- Seals a flat steel connector plate against a cast iron cable box on a robot's base, to IP56 at 0 to 45 °C.
- Datum: the plate's centre. The plate is 260 × 136 mm with 8 mm corners.
- The box's mouth is 226 × 100 mm with 10 mm corners.
- Six M5 screws at (±122, ±60) and (0, ±60) mm.
- The plate has a rebate 1 mm deep, open at its outer edge and reaching 15 mm inward. At each screw a land is left standing, from the plate's edge to 4.5 mm past the screw's centre. It seats on the box metal to metal, and the rebate swings inward round it.
- The plate comes off for service with its sockets fitted, and the seal should come with it.
- Needed: 1,000 a year.

The lands fix the closed gap at 1 mm, so the seal must be soft enough to fill it without bending the plate between screws. Closed-cell foam does that and does not soak up water. It is 1.5 mm thick and is squeezed by a third. An adhesive back keeps it on the plate when this is removed.

The band follows the plate's edge and is 14 mm wide. The screws stand only 8 mm from that edge, so a plain band would be about 1 mm wide inside the lands of the two middle screws. There it swells inward on a 9 mm radius, which keeps 4.3 mm of foam between land and box mouth. At the four corner screws the band's rounded inner corner leaves 9 mm without a swell. The cut-outs clear the lands by 0.2 mm, so no foam is trapped under a metal seat.

One steel-rule die cuts the whole outline from sheet, with no joint to leak.

The model, in OpenSCAD:

```openscad
// Connector gasket. The plate's centre is at (0, 84), and the face at z = 0 sticks to the plate.

$fn = 96;

GASKET_T = 1.5;
REBATE_W = 16;
LAND_D = 9;  // what a gasket's rebate leaves standing round each screw
CENTRE = [0, 84];

function corners(w, h, centre = [0, 0]) =
    [for (s = [[1, -1], [1, 1], [-1, 1], [-1, -1]]) centre + [s.x * w / 2, s.y * h / 2]];

BOX_SCREWS = concat(corners(244, 120, CENTRE), [[0, 24], [0, 144]]);

// A rounded rectangle.
module oblong(w, h, r, centre = [0, 0]) {
    translate(centre)
        offset(r = r)
            square([w - 2 * r, h - 2 * r], center = true);
}

module panel_side() {
    oblong(260, 136, 8, CENTRE);
}

module at_screws() {
    for (p = BOX_SCREWS)
        translate(p)
            children();
}

// The middle of a gasket's rebate, which runs along the joint's edge and passes inside a land at each screw.
module rebate_path() {
    difference() {
        offset(delta = -(REBATE_W / 2 - 1))
            panel_side();
        at_screws()
            circle(d = LAND_D + REBATE_W);
    }
}

linear_extrude(GASKET_T)
    intersection() {
        union() {
            difference() {
                panel_side();
                oblong(232, 108, 13, CENTRE);
            }
            at_screws()
                circle(r = LAND_D / 2 + 4.5);
        }
        panel_side();
        offset(r = REBATE_W / 2 - 0.2)
            rebate_path();
    }
```
